Design the pressure tube of a press cylinder, for 63 mm piston seals. Oil above the piston reaches 669 bar, which makes 209 kN.

Heights are from the tube's lower end. It hangs in an 81 mm hole in a plate that lies from 34 to 54 mm. An M80 x 2 nut below the plate takes the full force, and a ring with the same thread locks it above, up to 70 mm.

A guide screws into the lower end with M66 x 1.5, 22 mm long, and its plain nose reaches 41 mm. It stops the piston at full stroke. The piston is 37 mm long and travels 180 mm. Its seal is pushed in from below, past the guide's thread.

A cap closes the top for good. Its spigot is 63.5 mm across and enters 4 mm, and the joint must be tight and carry the 209 kN. Rooms are damp and dusty. 1,500 a year.

The length is a sum: 41 mm of guide, 180 of travel, 37 of piston and 4 of spigot make 262 mm.

The barrel is turned from cold-drawn 42CrMo4 cylinder tube, 80 mm outside. The worst place is the root of the outer thread, 77.5 mm across, with the ram fully out. There the equivalent stress is √3 × 66.9 × 1.515 / 0.515 = 341 MPa, about half of yield. The M80 x 2 thread runs 72 mm up, enough for both nuts.

The cap is welded on. The top edge is bevelled 7.7 mm wide and 4.5 mm deep, down to a 0.5 mm land, so the weld goes right through. This steel is preheated for welding and tempered afterwards. Only then is the bore honed to 63 mm, so the weld cannot distort it. An 8 mm recess of 63.6 mm at the top centres the spigot and lets the hone run out.

Above the guide's thread and its relief, a 3 mm cone leads the seal into the bore.

CAD program (OpenSCAD, mm):

```openscad
// Barrel.

$fn = 192;

BARREL_D = 80;
BARREL_L = 262;
BORE = 63;
GUIDE_THREAD = 66;
GUIDE_THREAD_L = 22;
REGISTER_D = 63.6;
REGISTER_L = 8;
ROOT_D = REGISTER_D + 1;
BEVEL_L = 4.5;
CHAMFER = 1.5;

// Half section: x is the radius, y the height
rotate_extrude()
    polygon([
        // M80 x 2 at the lower end
        [GUIDE_THREAD / 2, 0],
        [BARREL_D / 2 - CHAMFER, 0],
        [BARREL_D / 2, CHAMFER],

        // bevel at the upper end
        [BARREL_D / 2, BARREL_L - BEVEL_L],
        [ROOT_D / 2, BARREL_L],

        // register, with a cone down to the bore
        [REGISTER_D / 2, BARREL_L],
        [REGISTER_D / 2, BARREL_L - REGISTER_L],
        [BORE / 2, BARREL_L - REGISTER_L - 1],

        // lead-in for the seal
        [BORE / 2, GUIDE_THREAD_L + 7],
        [(BORE + 1.4) / 2, GUIDE_THREAD_L + 4],

        // M66 x 1.5 and its relief
        [GUIDE_THREAD / 2, GUIDE_THREAD_L + 4]
    ]);
```
